- Gives a door's pivot screw enough thread in a thin-walled frame rail. One is needed at the foot of the door and one at its head: 10 a year.
- The rail is a painted steel tube, 40 mm square with a 4 mm wall, so it is 32 mm square inside.
- The pivot axis crosses the wall 13 mm from the rail's open end and 6 mm from the inner face of the front wall.
- The screw has an M5 thread 9.5 mm long and clamps its shoulder against the outside of the rail.
- The door weighs about 10 kg, with its centre 547 mm from the pivots, which stand 734 mm apart. Each is pulled sideways with about 75 N.
- A leg closes the rail's end later, so the part can never be reached again.

The rail's wall alone offers 4 mm of thread, five turns of M5. A 6.35 mm plate behind it makes 10.35 mm, so all 9.5 mm of the screw's thread is held.

The piece is laser-cut from mild steel, which welds to the tube. It has to be welded, because nobody can hold a loose nut once the leg is on. The hole is tapped through wall and plate together after welding, so the two threads run on without a step.

The outline follows the corner it sits in. It measures 24 x 20 mm, with the hole 12 mm from each end and 5 mm from the front edge. That leaves 1 mm to the rail's end and 1 mm to the front wall. The other 15 mm reach back over the wall and give the weld its length. The corners are rounded 1 mm.

The part in CadQuery (millimetres):

```python
"""Pivot nut."""

import cadquery as cq

PIVOT_PLATE_T = 6.35

result = (
    cq.Workplane("XY")
    .center(0, 5)
    .rect(24, 20)
    .extrude(PIVOT_PLATE_T)
    .edges("|Z")
    .fillet(1)
    .faces(">Z")
    .workplane(origin=(0, 0, 0))
    .hole(5)
)
```
